Hands must be kept off the belt drive of a robot's lifting axis. Datum: x from the far face of the carriage plate that carries the drive, y along travel (front negative), z up.

The plate is 20 mm thick. Its top edge is at z = 202.5 and its bottom edge at z = -85. The front edge stands at y = -197 down to z = 96, then slants back to y = -110 at the bottom. The plate's corners are rounded: 11 mm at the top, 20 mm where the slant starts and 10 mm at the bottom. The drive stands out to x = 78.5.

Behind y = -58 the arm's belt and clamps move. At the top of travel a finger with a buffer rises through the bottom to z = -12, at x = 23 to 43 and as far forward as y = -100. Another bracket on the arm passes at x = 97. The cover must come off sideways.

Only knocks load it. Oil mist, 400 a year.

At 400 a year an injection mould wouldn't pay, so the cover is vacuum-formed from ABS over a raised tool, then trimmed. Forming asks for 3 degrees of draft and rounded edges, here 12 mm.

The cover follows the plate's outline, slant included, and slips over its edges. At the plate's near face it has about 0.1 mm of play, which the draft widens to 0.7 mm at the rim. Forming scatters by a few tenths, so a tight cover has to be sprung on. With a 2.5 mm wall its outside lies at x = 82, which leaves 1 mm to the drive and 15 mm to the passing bracket. Up to z = 60 it ends at y = -61, in front of the moving belt clamps. The clamps stay below z = 45 or above z = 213, even with the shock absorbers pressed in, so above z = 60 the rear edge goes back to y = -51, 3 mm from the belt. At y = -61 it would leave 13 mm open there, and 25 mm below the plate's top edge the belt runs onto an idler that can draw a finger in. The side toward the plate is open, so it slides off sideways once the arm is 100 to 500 mm below its top. Nearer the top the finger stands in the floor and holds the cover, and lower down the bracket is in the way.

A notch in the floor lets the finger in, with 3 mm to spare in front.

Three M4 screws hold it, two on top and one from below. They tighten on flanged steel sleeves in 6.2 mm holes, so the plastic isn't squeezed and doesn't creep.

The cover alone doesn't keep fingers out. Beside the belt 21 mm stay open between its rear edge and the arm, and 31 mm below z = 60, where the clamps need the room. A finger can still reach round the edge to the idlers. So the robot may run only behind an interlocked fence round the arm's whole reach, and the cover doesn't replace that fence.

The model, in FreeCAD:

```python
"""Y drive cover."""

import math

import FreeCAD as App
import Part
from FreeCAD import Vector

X = Vector(1, 0, 0)
Z = Vector(0, 0, 1)

DRIVE_PLATE_T = 20
COVER_WALL, DRAFT_ANGLE = 2.5, 3
DRAFT = math.tan(math.radians(DRAFT_ANGLE))
COVER_GAP = COVER_WALL + 0.1  # from a cover's outside to the plate that it fits over
SLEEVE = (5.5, 3.2)
SLEEVE_FLANGE = (9, 0.8)
SLEEVE_HOLE = 6.2
SLEEVE_GRIP = SLEEVE[1] + SLEEVE_FLANGE[1]
HOOD_NOTCH_R = 9
PLATE_FRONT = -197
PLATE_BOTTOM = -85
PLATE_TOP = 202.5
PLATE_KNEE = 96
PLATE_TOE = -110
Y_COVER_X, Y_COVER_REAR, Y_COVER_R, Y_COVER_SCREW_X = (8, 82), -61, 12, 15
Y_COVER_NOTCH = ((21, 55), -103, 8)  # in its floor, for the belt anchor's finger and buffer: across, front, deep
Y_COVER_LIP = (-51, 60)  # over the lower belt clamp's reach the rear edge comes close to the belt, to guard the upper idler: rear, from this height up
Y_COVER_BOLTS = [
    (Z, [(Y_COVER_SCREW_X, y, PLATE_TOP) for y in (-173, -86)]),
    (-Z, [(Y_COVER_SCREW_X, -72, PLATE_BOTTOM)]),  # holds the cover's foot from below
]


def block(x, y, z):
    """A box between the limits given."""
    return Part.makeBox(x[1] - x[0], y[1] - y[0], z[1] - z[0], Vector(x[0], y[0], z[0]))


def rounded(box, radius, way):
    """The box with its edges along way rounded."""
    edges = [e for e in box.Edges if e.tangentAt(e.FirstParameter).cross(way).Length < 1e-6]
    return box.makeFillet(radius, edges)


def sleeve_holes(way, spots):
    """Holes in a cover, with play round the screws' sleeves."""
    return [Part.makeCylinder(SLEEVE_HOLE / 2, SLEEVE_GRIP, Vector(*spot), way) for spot in spots]


def formed(faces, radius, inset=0.0):
    """The rounded body within the faces (point, outward direction), or the room that lies inset within it."""
    core = block((-500, 500), (-500, 500), (-500, 500))
    for point, out in faces:
        out = Vector(out).normalize()
        beyond = block((-2000, 2000), (-2000, 2000), (0, 4000))
        beyond.Placement = App.Placement(Vector(point) - out * radius, App.Rotation(Z, out))
        core = core.cut(beyond)
    skin = core.Solids[0].makeOffsetShape(radius - inset, 1e-4, join=0)
    return Part.makeSolid(skin.Shells[0])


def y_cover_body(inset):
    """The Y drive cover's outside, or with inset its inside; it runs on past the trimmed edges."""
    rake = Vector(0, PLATE_BOTTOM - PLATE_KNEE, PLATE_FRONT - PLATE_TOE).normalize()
    faces = [
        ((-30, 0, 0), -X),
        ((Y_COVER_X[1], 0, 0), X),
        ((0, Y_COVER_REAR + 30, 0), (DRAFT, 1, 0)),
        ((DRIVE_PLATE_T, 0, PLATE_BOTTOM - COVER_GAP), (DRAFT, 0, -1)),
        ((DRIVE_PLATE_T, PLATE_FRONT - COVER_GAP, 0), (DRAFT, -1, 0)),
        ((DRIVE_PLATE_T, 0, PLATE_TOP + COVER_GAP), (DRAFT, 0, 1)),
        (Vector(DRIVE_PLATE_T, PLATE_FRONT, PLATE_KNEE) + rake * COVER_GAP, rake + X * DRAFT),
        ((Y_COVER_X[1], 0, PLATE_BOTTOM + 22), (1.2, 0, -1)),
    ]
    return formed(faces, Y_COVER_R, inset)


def y_cover_notch():
    """The notch in the floor, which is open to the rear."""
    across, front, deep = Y_COVER_NOTCH
    bottom = PLATE_BOTTOM - SLEEVE_GRIP
    return rounded(block(across, (front, Y_COVER_REAR + 12), (bottom, bottom + deep)), HOOD_NOTCH_R, Z)


part = y_cover_body(0).cut(y_cover_body(COVER_WALL))
part = part.common(block((Y_COVER_X[0], 100), (-300, Y_COVER_LIP[0]), (-300, 300)))
part = part.cut(rounded(block((0, 100), (Y_COVER_REAR, 0), (-300, Y_COVER_LIP[1])), HOOD_NOTCH_R, X))  # room for the belt clamps
part = part.cut(y_cover_notch())
for way, spots in Y_COVER_BOLTS:
    for hole in sleeve_holes(way, spots):
        part = part.cut(hole)

result = part
Part.show(result)
```
